Two sealed ball bearings carry a front wheel on a fixed spindle. One nut clamps both inner rings, and this part passes the clamping force from one ring to the other.

- The spindle is 20 mm in diameter.
- The bearings measure 20 x 47 x 14 mm. The shoulders of their inner rings are about 28.6 mm across, and the seals begin just outside.
- The hub's own shoulders hold the outer rings 37 mm apart. The inner rings must stand equally far apart, or the balls are loaded sideways.
- Clamping force: 20 kN.
- It stands still inside the closed hub.
- Two a year, one a wheel.

Length is what counts here. At 37 mm the spacer matches the hub's shoulders, so the nut can be fully tightened without squeezing the balls. It is turned, drilled and parted off C45 bar, which lets both ends be cut square to the bore.

The bore is 20.5 mm and slides over the spindle with 0.25 mm all round. The outside is 28 mm, just inside the inner rings' shoulders, so it bears on almost the whole ring and stays off the seals. The outer edges have 0.5 mm chamfers.

That leaves an end face of about 240 mm², on which 20 kN gives 83 MPa. The steel shortens very little under that, and it is zinc-plated against damp.

The model, in FreeCAD:

```python
"""Bearing spacer."""

import FreeCAD as App
import Part
from FreeCAD import Vector

HUB_BEARING, INNER_BEARING_AT, OUTER_BEARING_AT = (20, 47, 14), -44, 7  # 6204

COLLAR_D = 28
inside = 20.5
outside = COLLAR_D
length = OUTER_BEARING_AT - INNER_BEARING_AT - HUB_BEARING[2]

tube = Part.makeCylinder(outside / 2, length)
tube = tube.makeChamfer(0.5, [e for e in tube.Edges if isinstance(e.Curve, Part.Circle)])
tube = tube.cut(Part.makeCylinder(inside / 2, length))

result = tube
Part.show(result)
```
